Please design the body that carries the last two joint drives of a surgical arm. The datum is where their axes cross: y toward the forearm, z toward the tool.

Each drive has a 71.9 housing that ends in a face with six M3 threads on a 66 circle. These faces sit at y = 37 and z = 74. Behind each is a 58 motor body. Beside it the motor's leads loop out at 30 degrees round the axis, 15 wide, and the brake's lead at 135. Both reach 35 from the axis and go in with the drive. These angles run from +x toward y on the tool's drive, and from -x toward z on the forearm's. The first thread stands at 0. An O-ring seals each housing, centred at y = 54.7 and z = 91.7.

The forearm's face is at y = 61.5. The tool flange starts at z = 95.5 and is 88.5 across. A separate cover closes the side away from the forearm. The head's rim for it runs, in (y, z), through (33, -90), (33, 28), (14, 60), (-22, 79) and (-70, 86). The cover's edge stands 1.5 off that rim, with a silicone gasket between.

A joint can put 64 N m into the head. Expect splashes and wiping. 60 a year.

Both drives are fastened from behind, so the head needs a large opening for the driver, and the cover's rim gives it. I sand cast it in A356 on one core, which forms the inside and the rim together. Only the drive seats, mouths, notches, flats and holes are machined.

Each drive gets a 72 bore ending in a 4 mm web with a 59 hole for the motor body. Six M3 countersunk screws pass through the web. At 64 N m they share 64 / 0.033 = 1,940 N, about 320 N each. Notches in the web let the motor and brake leads past.

The outer walls are 4 mm where the head is hollow. Round the bores the metal is thicker, 9 mm at the tool's mouth, 17 mm at the forearm's and 23 mm at the floor of the forearm's bore, so the foundry must feed it there to keep pores out of the sealed bores. The mouths end at y = 60.5 and z = 94.5, 1 mm clear of the neighbours. A sand casting of this size can be off by about as much, so both faces are cast with 2 mm to spare and milled together with their bores. The cover gets three M3 threads: one facing sideways at the tool end, and two on lugs that face out from the y axis, so that it is held at both ends.

CAD program (build123d, mm):

```python
"""Wrist head. A6 is the drive along y, toward the forearm, and A7 the one along z, toward the tool."""

import math
from bisect import bisect
from functools import cache
from itertools import accumulate
from types import SimpleNamespace
from build123d import *

NOSE_L = 95
WRIST_Y = 61  # A6's seam beside the wrist centre
SEAM = 0.5  # each link stops this short of a seam
WALL = 4
HEAD = ((45, 94.5, -45, 94.5, 45, 2, 2, .5), (49, 78, -50, 72, 49, 2, 2, .5), (52, 66, -59, 38, 55, 2.1, 2.3, .5), (54, 60, -66, -2, 60, 2.3, 2.8, .5),
        (55, 57, -54, -40, 62, 2.4, 2.7, .5), (56, 55, -16, -59, 61, 2.3, 2.3, .5), (58, 54, 26, -60, 58, 2.1, 2, .5), (WRIST_Y - SEAM, 53, WRIST_Y - SEAM, -53, 53, 2, 2, .5))
A6_DEPTH = 17
A7_DEPTH = 20
STOCK = 2
SPOT = 1.5
HEAD_SEAM = ((33, -90), (33, 28), (14, 60), (-22, 79), (-70, 86))
HEAD_SCREW, HEAD_LUGS = (0, -43, 60), SimpleNamespace(y=4, r=52.5, angle=122, width=9, thick=5.5)  # one screw from the side, and two toward A6's axis
THREADS = {2: (3.8, 2, 1.5, 2.4, 4.2, .4), 2.5: (4.5, 2.5, 2, 2.9, 5, .45), 3: (5.5, 3, 2.5, 3.4, 5.8, .5), 4: (7, 4, 3, 4.5, 7.5, .7), 5: (8.5, 5, 4, 5.5, 9.5, .8),
           6: (10, 6, 5, 6.6, 11, 1), 8: (13, 8, 6, 9, 14, 1.25), 10: (16, 10, 8, 11, 17, 1.5), 12: (18, 12, 10, 13.5, 20, 1.75), 16: (24, 16, 14, 17.5, 26, 2)}


def joint_sizes(**sizes):
    """The sizes of one drive, with its levels. The output face is z = 0 and the motor lies below."""
    s = SimpleNamespace(**sizes)
    s.z_clamp = -s.flange_t - s.gap
    s.z_race = s.z_clamp - s.clamp_t
    s.z_front = s.z_race - s.pilot - 0.15  # the clamp ring presses on the bearing, clear of the housing
    s.z_seat = s.z_race - s.race_w
    s.z_split = s.z_race - s.spigot
    s.z_rim = s.z_seat - s.lip
    s.z_cup = s.z_rim - 1
    s.z_ring = s.z_cup - s.cup_l
    s.z_wave = s.z_ring - s.ring_w
    s.z_back = s.z_wave + 2.5
    s.z_wall = s.z_wave - 0.5
    s.z_mount = s.z_wall - 1 - s.ball_w
    s.z_web = s.z_mount - s.web
    s.z_stack = s.z_mount - 1 - s.coil
    s.z_tail = s.z_stack - s.stack - s.coil - 1
    s.z_end = s.z_tail - s.plug
    s.z_brake = s.z_end - s.seat_t
    s.z_ball = s.z_brake + 1 + s.spring[3]
    s.z_rear = s.z_brake - s.brake_l
    s.z_steady = s.z_rear + 2.5
    s.z_board = s.z_rear - STANDOFF
    s.lug_h, s.lug_r = s.gap - 0.5, (s.clamp[2] - THREADS[s.clamp[0]][0]) / 2 - 0.4  # the stop lugs pass inside the clamp ring's screws
    return s


STANDOFF = 6
BOARD_PLUGS = {"motor": 0, "bus 1": 90, "bus 2": 180, "brake": 255, "release": 286}  # the angles at which their mouths stand on the rim
LEAD_ANGLE = 30
NOTCH_L = 9
BIG = joint_sizes(
    size=25, web=6, flange_d=122, flange_t=5.5, gap=3.5, clamp_t=4, pilot=1.5, housing_d=105, z_seal=-23, seal_w=6, z_radial=-45, z_aux=0,
    race=(60, 74, 90), race_w=13, spigot=8, lip=3, hub_d=66, relief_d=81, relief_l=15, cup_room=67, window=(19, 23), spoke=6, foil=(17, 22),
    cup_d=63.5, cup_l=22, boss=(20, 40, 5), ring_d=85, ring_w=10, ball=(30, 42), ball_w=7, ball_name=6806, key=10, shaft_bore=17,
    gear={100: "108 N m on average, 67 at 2000 rpm", 160: "high-torque grade, 140 N m on average, 229 at the peak"},
    tail=(28, 26, 25), tube=(16, 12, 15, 14), steady=(21, 4, 6702),
    stator=(70, 51, 40), stack=18, coil=5, rim=2, can_d=80, plug=2, seat_t=4, brake_l=15, wire=1.3, lead=5.5, notch=(10, 43.5),
    finger=7, stops=(173, 121), spring=(35, 41.6, 0.6, 1, 0.6), o_ring=(1.5, 2, -48), dowel=(4, 8, 3.3), clip=(26.5, 112.5),
    # screws: thread, length, circle, count, first angle
    out=(4, 12, 114, 12, 15), clamp=(3, 12, 97.5, 12, 0), sensor=(4, 20, 53, 8, 0), cup=(5, 12, 30, 8, 22.5), ring=(4, 16, 75, 12, 15), wave=(3, 10, 23.5, 4, 0),
    motor=(4, 12, 95, 3, 15), mount=(5, 25, 95, 6, 0), brake=(2.5, 16, 75, 3, 0), sensor_sink=8, brake_sink=8, radial=(10, 16, 103.8, 6, 30),
    grams=dict(race=(173, 127), gear=(210, 84, 126), motor=(161, 110, 112), ball=(14, 10), steady=(2, 1.5), brake=(292, 30), seal=9), torque=(1.25, 1.4, 24.3), preload=200)
SMALL = joint_sizes(
    size=20, web=4, flange_d=85, flange_t=4, gap=3, clamp_t=3, pilot=1, housing_d=72, z_seal=-11.5, seal_w=5, z_radial=None, z_aux=-2,
    race=(40, 47.5, 56), race_w=8, spigot=5, lip=2.5, hub_d=45, relief_d=48.5, relief_l=2.5, cup_room=53, window=(12, 14.5), spoke=4, foil=(11, 14),
    cup_d=50.8, cup_l=8, boss=(13, 26, 2.5), ring_d=70, ring_w=6, ball=(20, 27), ball_w=4, ball_name=6704, key=6, shaft_bore=12,
    gear={160: "short cup, 34 N m on average, 64 at the peak"},
    tail=(19.5, 18, 17.5), tube=(11, 8, 10, 9.4), steady=(15, 4, 6700),
    stator=(50, 35, 26), stack=8, coil=4, rim=1.6, can_d=58, plug=1.5, seat_t=2, brake_l=9, wire=1.1, lead=5, notch=(8, 31.5),
    finger=20, stops=(179, 124), spring=(23.4, 26.8, 0.4, 0.7, 0.4), o_ring=(1, 1.4, -22.6), dowel=(3, 6, 2.4), clip=(24, 105),
    out=(3, 8, 79, 6, 0), clamp=(2, 8, 67, 12, 15), sensor=(3, 14, 34.5, 6, 0), cup=(3, 8, 19, 6, 30), ring=(3, 14, 62, 12, 15), wave=(2, 6, 16, 4, 0),
    motor=None, mount=(3, 8, 66, 6, 0), brake=(2, 10, 54, 3, 0), sensor_sink=6, brake_sink=5, radial=None,
    grams=dict(race=(35, 26), gear=(70, 18, 45), motor=(40, 43, 32), ball=(3.5, 2.5), steady=(1.1, 0.8), brake=(95, 10), seal=4), torque=(0.25, 0.4, 5.5), preload=70)
FLIP = Rot(180, 0, 0)


def polar(r, angle, z=0):
    return r * math.cos(math.radians(angle)), r * math.sin(math.radians(angle)), z


def circle_of(screws, z=0):
    """The places of a circle of screws."""
    _, _, pcd, count, first = screws
    return [Pos(*polar(pcd / 2, first + k * 360 / count, z)) for k in range(count)]


def broken(points):
    """An outline whose corners (a, b, chamfer) are cut off."""
    out = []
    for k, p in enumerate(points):
        if len(p) == 2:
            out.append(p)
            continue
        for q in (points[k - 1], points[(k + 1) % len(points)]):
            t = p[2] / math.dist(p[:2], q[:2])
            out.append((p[0] + (q[0] - p[0]) * t, p[1] + (q[1] - p[1]) * t))
    return out


def half_section(points):
    """The sketch of a round piece's half section, from its corners (r, z)."""
    return Face(Wire.make_polygon([(r, 0, z) for r, z in broken(points)]))


def holes(kind, d, depth, places, sink=0, thread=None):
    """Holes that run down from their places. kind: tap (d: the thread), clear (for that screw; sink: its counterbore), drill, flat, ream, countersunk,
    or cone (the seat of a cone point)."""
    return SimpleNamespace(kind=kind, d=d, depth=depth, places=list(places), sink=sink, thread=thread)


def cone_pilot(h):
    return round(0.3 * h.d, 1)


def bores(*sets):
    """What those sets of holes take away."""
    out = []
    for h in sets:
        r = (THREADS[h.d][3] if h.kind in ("clear", "countersunk") else h.d) / 2
        side = [(r, -h.depth), (r, 0.5)]
        if h.thread:
            core = r - THREADS[h.d][5] / 2
            side = [(core, -h.depth), (core, -h.thread), (r, -h.thread), (r, 0.5)]
        if h.sink:
            side = [(r, -h.depth), (r, -h.sink), (THREADS[h.d][4] / 2, -h.sink), (THREADS[h.d][4] / 2, 0.5)]
        if h.kind == "countersunk":
            side = [(r, -h.depth), (r, r - 1.12 * h.d), (1.12 * h.d + 0.5, 0.5)]
        if h.kind == "cone":
            side = [(cone_pilot(h) / 2, -h.depth), (cone_pilot(h) / 2, cone_pilot(h) / 2 - r), (r + 0.5, 0.5)]
        point = side[0][0] * {"tap": 0.36, "drill": 0.36, "ream": 0.36, "cone": 0.6}.get(h.kind, 0)
        tool = Solid.revolve(half_section([(0, -h.depth - point), *side, (0, 0.5)]), 360, Axis.Z)
        out += [place * tool for place in h.places]
    return out


def round_body(place, *steps):
    """Stacked cylinders (diameter, from, to) about the z of a place."""
    side = [p for d, z0, z1 in steps for p in ((d / 2, z0), (d / 2, z1))]
    return place * Solid.revolve(half_section([(0, side[0][1]), *side, (0, side[-1][1])]), 360, Axis.Z)


def block(x0, x1, y0, y1, z0, z1):
    return Solid.make_box(x1 - x0, y1 - y0, z1 - z0, Plane((x0, y0, z0)))


def section(y0, z0, y1, z1, half, n0, n1, mid):
    """The two sides of one section of a link."""
    a, b = Vector(0, y0, z0), Vector(0, y1, z1)
    centre, points, ways = a + (b - a) * mid, [], []
    for end, n, way in ((a, n0, 1), (b, n1, -1)):
        turns = [k * math.pi / 200 for k in range(101)][::way]
        fine = [centre + (end - centre) * round(math.cos(t), 9) ** (2 / n) + Vector(half * math.sin(t) ** (2 / n), 0, 0) for t in turns]
        run = [0, *accumulate((q - p).length for p, q in zip(fine, fine[1:]))]
        for s in (run[-1] * k / 6 for k in range(6)):
            i = bisect(run, s) - 1
            points.append(fine[i] + (fine[i + 1] - fine[i]) * ((s - run[i]) / (run[i + 1] - run[i])))
        ways.append(Vector(way * run[-1] / 6, 0, 0))
    points.append(b)
    mirrored = [Vector(-p.X, p.Y, p.Z) for p in points[::-1]]
    return [Edge.make_spline(side, ends, parameters=list(range(13)), scale=False) for side, ends in ((points, ways), (mirrored, ways[::-1]))]


def even(rows, count):
    """Rows at even steps on a smooth curve through the given ones: a loft through uneven sections bulges."""
    steps = [(math.dist(a[:2], b[:2]) + math.dist(a[2:4], b[2:4])) / 2 for a, b in zip(rows, rows[1:])]
    rates = [[(v - u) / h for u, v in zip(a, b)] for a, b, h in zip(rows, rows[1:], steps)]
    slopes = [rates[0], *([(p * k + q * h) / (h + k) for p, q in zip(a, b)] for a, b, h, k in zip(rates, rates[1:], steps, steps[1:])), rates[-1]]
    out = []
    for i in range(count):
        s, k = i * sum(steps) / (count - 1), 0
        while k < len(steps) - 1 and s > steps[k]:
            s, k = s - steps[k], k + 1
        t, h = s / steps[k], steps[k]
        out.append([(1 + 2 * t) * (1 - t) ** 2 * a + t * (1 - t) ** 2 * h * p + t * t * (3 - 2 * t) * b + t * t * (t - 1) * h * q
                    for a, b, p, q in zip(rows[k], rows[k + 1], slopes[k], slopes[k + 1])])
    return out


@cache
def skin(rows, wall=0, count=32):
    """The smooth body through those rows; with wall, the room inside it."""
    turn = math.copysign(1, (rows[0][1] - rows[1][1]) * (rows[0][2] - rows[0][0]))
    rows, sections = even(rows, count), []
    for k, r in enumerate(rows):
        before, after = rows[max(k - 1, 0)], rows[min(k + 1, count - 1)]
        across, ends = Vector(r[2] - r[0], r[3] - r[1]), []
        for i, way in ((0, 1), (2, -1)):
            normal = Vector(before[i + 1] - after[i + 1], after[i] - before[i]).normalized() * (turn * way)
            inward = normal if 0 < k < count - 1 else across.normalized() * way
            ends += [r[i] + wall * inward.X, r[i + 1] + wall * inward.Y]
        sections.append(section(*ends, r[4] - wall, *r[5:]))
    sides = [Shell.make_loft([Wire([pair[k]]) for pair in sections]).face() for k in (0, 1)]
    return Solid(Shell([*sides, Face(Wire(sections[0])), Face(Wire(sections[-1]))])).fix()


def cover_side(seam, gap=0, reach=90):
    """All that lies on the cover's side of a seam, gap away from it."""
    points = [Vector(-reach, y - gap, z - gap * k / 4) for k, (y, z) in zip((0, 0, 1, 3, 4), seam)]
    far = [Vector(-reach, -130, points[-1].Z), Vector(-reach, -130, points[0].Z)]
    corners = [points[-1], *far, *points[:2]]
    curve = Edge.make_spline(points[1:], tangents=[Vector(0, 0, 1), (points[-1] - points[-2]).normalized()])
    return Solid.extrude(Face(Wire([*(Edge.make_line(a, b) for a, b in zip(corners, corners[1:])), curve])), (2 * reach, 0, 0))


HEAD_ROLL, HEAD_BEND = Pos(0, 0, NOSE_L + A7_DEPTH), Pos(0, WRIST_Y + A6_DEPTH, 0) * Rot(-90, 0, 180)
TOWARD_COVER = Rot(90, 0, 0)
HEAD_SEATS = [Pos(*HEAD_SCREW) * TOWARD_COVER, *(Rot(0, way * HEAD_LUGS.angle, 0) * Pos(0, HEAD_LUGS.y, HEAD_LUGS.r) for way in (1, -1))]


def socket(s, place, depth, less=0, past=3):
    """The bore that takes a gear housing, with the hole in the web; less: as cored."""
    return round_body(place, (s.can_d + 1 - 2 * less, s.z_web - 3, s.z_mount + less), (s.housing_d - 2 * less, s.z_mount + less, past - depth))


def lead_in(d, place, z, way):
    """The chamfer at the mouth of a bore."""
    return place * Solid.revolve(half_section([(0, z - 0.8 * way), (d / 2, z - 0.8 * way), (d / 2 + 1, z + 0.2 * way), (0, z + 0.2 * way)]), 360, Axis.Z)


def web_holes(s, place):
    """Holes for the screws into a gear housing, spot-faced or countersunk on the cast side of the web."""
    places = [place * p * FLIP for p in circle_of(s.mount, s.z_web)]
    return holes("clear", s.mount[0], s.web + 1, places, sink=SPOT) if s is BIG else holes("countersunk", s.mount[0], s.web + 1, places)


def lead_notch(s, place):
    """The notch in a web through which the loops of the motor's leads pass."""
    with BuildPart() as notch:
        with BuildSketch(Plane(place * Rot(0, 0, LEAD_ANGLE) * Pos(s.notch[1], 0, s.z_mount))):
            SlotCenterToCenter(NOTCH_L, s.notch[0], rotation=90)
        extrude(amount=-s.web - 3)
    return notch.part


def brake_notch(place):
    """The small brake is as wide as its board, so the loop of its lead has a notch too."""
    return holes("flat", SMALL.notch[0], SMALL.web + 3, [place * Pos(*polar(SMALL.notch[1], LEAD_ANGLE - BOARD_PLUGS["brake"], SMALL.z_mount))])


def spot_faces(seats):
    """The flats for a cover's bosses."""
    return holes("flat", 10, 12, [p * Pos(0, 0, 12) for p in seats])


def under_cover():
    """What stands under the wrist's cover: the ring that carries A7's drive, and the lugs for the cover's screws."""
    (x, y, z), half = HEAD_SCREW, HEAD_LUGS.width / 2
    ring = round_body(HEAD_ROLL, (84, SMALL.z_web, 0)).fuse(block(x - 3.5, x + 3.5, y - STOCK, y + 6, z - 3.5, z + 17))
    return ring, *(seat * block(-half, half, -5, 36, -HEAD_LUGS.thick, STOCK) for seat in HEAD_SEATS[1:])


@cache
def head_room(opening):
    """The cored room of the wrist head, with that opening for the cover."""
    room = skin(HEAD, WALL).cut(round_body(HEAD_BEND, (140, SMALL.z_web - 0.5, 0)), round_body(HEAD_ROLL, (130, SMALL.z_web, 0)))
    room = room.fuse(opening).cut(*under_cover())
    return room.fuse(socket(SMALL, HEAD_ROLL, A7_DEPTH, STOCK), socket(SMALL, HEAD_BEND, A6_DEPTH, STOCK))


HEAD_HOLES = [web_holes(SMALL, HEAD_BEND), web_holes(SMALL, HEAD_ROLL), brake_notch(HEAD_BEND), brake_notch(HEAD_ROLL), spot_faces(HEAD_SEATS[:1]),
              holes("tap", 3, 7, HEAD_SEATS[:1]), holes("tap", 3, HEAD_LUGS.thick + 1, HEAD_SEATS[1:])]

with BuildPart() as head:
    add(skin(HEAD))
    add(head_room(cover_side(HEAD_SEAM)), mode=Mode.SUBTRACT)
    for place, depth in ((HEAD_ROLL, A7_DEPTH), (HEAD_BEND, A6_DEPTH)):
        add([socket(SMALL, place, depth), lead_in(SMALL.housing_d, place, -SEAM - depth, 1), lead_notch(SMALL, place)], mode=Mode.SUBTRACT)
    add([seat * block(-6, 6, -6, 6, 0, STOCK + 1) for seat in HEAD_SEATS[1:]], mode=Mode.SUBTRACT)  # the lugs' flats
    add(bores(*HEAD_HOLES), mode=Mode.SUBTRACT)

result = head.part
```
